- A bright trim frame on the front of a drone's small camera housing. It hides the edge of a glossy window plate and makes it look like two windows.
- Datum: front surface of the plate y = 0, housing centre x = z = 0; mm.
- The plate lies flush in a recess that is 0.125 larger all round; the recess runs from z −10.1 to 10.9 and is up to about 17.6 wide. The plate's lower edge is set back a further 0.45. Round the recess the housing's front is flat, flush with the plate and 0.875 wide. No gap may show.
- Clear holes of 6.6 lie at z 5.7 and −4.9. Behind the upper one is a camera that sees 60° to each side of its axis, from about 1 behind the surface.
- The housing tilts close above the floor, so every bit of projection costs ground clearance. It turns from level to straight down about an axis along x, which lies 10 behind the datum at z 0, 16.7 above the floor. Its own lower front edge is at y 0, z −11.
- It carries no load except a touch on landing. 100,000 a year.

The bright look is chrome plating, and ABS is the plastic that plates well, so the frame is moulded in ABS and plated. It is glued to the plate.

The outline laps 0.2 mm onto the housing's border all round. Nothing locates the frame, so an outline that followed the recess exactly would cover the 0.125 mm gap only if it were glued dead in place: a shift of 0.1 mm would show a slit of 0.1 mm. With the lap, the gluing jig must set the frame within 0.2 mm. The ring is 1.25 mm wide, which also covers the set-back lower edge and still laps 0.47 mm onto the plate there.

It projects 0.8 mm. The camera's view allows this: the nearest edge above the lens lies about 4.2 mm from its axis and some 1.8 mm ahead of it, so it stands at roughly 67°, outside the 60° view. Ground clearance sets the limit: as the housing tilts, its own lower front edge swings at √(10² + 11²) = 14.87 mm from the axis, which leaves 1.83 mm under it. A sharp-edged frame that projects 1.05 mm would swing at √(11.05² + 10.325²) = 15.12 mm, take 0.25 mm of that and touch first. At 0.8 mm, with its front edges rounded to 0.3 mm, the frame swings at √(10.5² + 10.02²) + 0.3 = 14.81 mm, inside the housing's edge. Glued 0.2 mm too low, it would swing at 14.95 mm and take 0.08 mm.

One cross bar, also 1.25 mm wide, lies at z 0.4, halfway between the two holes, and makes the two windows. With the same section everywhere, the frame fills and cools evenly. It has a flat back, which is also the parting plane. Sides square to that plane would drag in the mould, where chrome shows every scratch, so they have 1° of draft, and each bar narrows toward the front. Plating builds up on sharp edges, which is the other reason for the 0.3 mm rounding.

The model, in CadQuery:

```python
"""Camera rim. The plated frame that covers the plate's edge and divides it in two.

Here y = 0 is the housing's tilt axis, 10 behind the plate's front surface: the frame's back lies on y = -10, and it faces -y.
"""

import cadquery as cq

DRAFT = 1.0
GLUE_PLAY = 0.25
POD_FACE = [(5.3, -11.0), (8.2, -7.9), (9.7, 8.9), (6.9, 11.8)]
POD_R = 1.4
FACE_Y = -10.0
FACE_BORDER = 1.0
RIM_W = 1.25  # ring and cross bar, at the back
RIM_H = 0.8
RIM_LAP = 0.2  # onto the housing's border, so that a shift in gluing shows no gap
RIM_R = 0.3  # front edges, for the plating
WINDOW_R = 0.2  # corners of the windows
LENSES = (5.7, -4.9)


def outline(half, inset, radius):
    """An outline from its left half, on the frame's back, moved inward by inset and with corners of this radius."""
    points = [*half, *((-x, z) for x, z in reversed(half))]
    return (
        cq.Workplane("XZ", origin=(0, FACE_Y, 0))
        .polyline(points)
        .close()
        .offset2D(-(inset + radius))
        .offset2D(radius)
    )


def windows(inset):
    """The left halves of the lower and the upper window's outline, which this inset brings to the edges of the ring and the cross bar."""
    (x0, z0), (x1, z1) = POD_FACE[1:3]
    bar, reach = sum(LENSES) / 2, inset - RIM_W / 2
    side = lambda z: (x0 + (x1 - x0) * (z - z0) / (z1 - z0), z)
    return [[*POD_FACE[:2], side(bar + reach)], [side(bar - reach), *POD_FACE[2:]]]


border = FACE_BORDER - GLUE_PLAY / 2 - RIM_LAP  # what the frame leaves bare of the housing's front

rim = outline(POD_FACE, border, POD_R - border).extrude(RIM_H, taper=DRAFT)
for half in windows(border + RIM_W):
    rim = rim.cut(outline(half, border + RIM_W, WINDOW_R).extrude(2, taper=-DRAFT))
rim = rim.faces("<Y").edges().fillet(RIM_R)

result = rim
```
